A petrol cap of PA6 needs an internal thread. This ring carries it and is joined to the cap for good. Heights are measured down from the end of the tank's neck, with the cap tight.
- Neck: 44 mm across. Its thread has 5 mm pitch and a 48 mm crest, 1 mm wide, spreading to 2.5 mm at the neck. Two near-full turns rise from 14.45 and 9.45 mm.
- The neck may swell by 2% in petrol, and the cap must still come off.
- Inside the cap, a round seat faces down at 7 mm: 49.7 mm inside, 53.1 mm outside. The cap's skirt is at least 57 mm inside and ends at 28 mm.
- Pull when tightened: about 400 N.
- Petrol, vapour, frost; no loose bits may fall into the tank.
- Quantity: 30,000 a year.

A deep thread inside a closed cap would need a core that unscrews. In a ring open at both ends, two plain cores can meet along the crest of a single turn, so a simple mould makes it at full depth.

PA6 stands petrol and matches the cap, so the two can be spin welded. The weld face is about 1.7 mm wide, some 270 mm², and 400 N pulls on it with 1.5 MPa. A 2 mm lip stands round the seat with 0.1 mm of play. It centres the ring as it spins and holds back the flash on the outside; the inside is open, and has to be checked for loose flash after welding.

The thread's crest is 45.5 mm across. That leaves 0.75 mm a side on the neck, of which swelling takes 0.44 mm, and an overlap of 1.25 mm with the neck's thread. One near-full turn bears on about 175 mm², or 2.3 MPa.

The body is about 3 mm thick, 12 mm high and 56 mm across, and clears the cap's skirt.

The model, in CadQuery:

```python
"""Cap ring. Spin welded into the cap; its lip centres it and holds back the flash on the outside. Open at both ends, it takes one turn of full depth without an undercut.
Heights run upward here: the end of the tank's neck is at z = 519."""

import math
import cadquery as cq

NECK_R = 22
NECK_PITCH = 5
THREAD_Z = 503
THREAD_H, THREAD_PLAY = 2, 0.75  # the play leaves 0.3 when petrol has swollen the neck by 2%
CAP_BORE, CAP_NUT_Z = NECK_R + THREAD_H + THREAD_PLAY, (500, THREAD_Z + NECK_PITCH / 2, 512)  # the cap's threaded ring: foot, waist, weld


def turned(*section):
    """A solid of revolution about z, from the corners (radius, z) of its section."""
    return cq.Workplane("XZ").polyline(section).close().revolve(360, (0, 0, 0), (0, 1, 0))


def coil(z, *section):
    """Nearly one turn of the filler's helix from height z, swept by the corners (radius, height above z) of a section."""
    helix = cq.Wire.makeHelix(NECK_PITCH, NECK_PITCH * 0.95, section[0][0], cq.Vector(0, 0, z))
    return (
        cq.Workplane("XZ")
        .polyline([(r, z + h) for r, h in section])
        .close()
        .sweep(helix, isFrenet=True)
        .rotate((0, 0, 0), (0, 0, 1), 45)
    )


def thread(root, crest, z):
    sunk = root + 0.3 * math.copysign(1, root - crest)
    return coil(z, (sunk, -1.39), (crest, -0.5), (crest, 0.5), (sunk, 1.39))


r, (foot, waist, weld) = CAP_BORE, CAP_NUT_Z
ring = turned((r + 0.1, foot), (r + 3.2, foot), (r + 3.05, weld + 2), (r + 1.95, weld + 2), (r + 1.9, weld), (r + 0.1, weld), (r, waist))
ring = ring.union(thread(r + 0.1, NECK_R + THREAD_PLAY, THREAD_Z))

result = ring
```
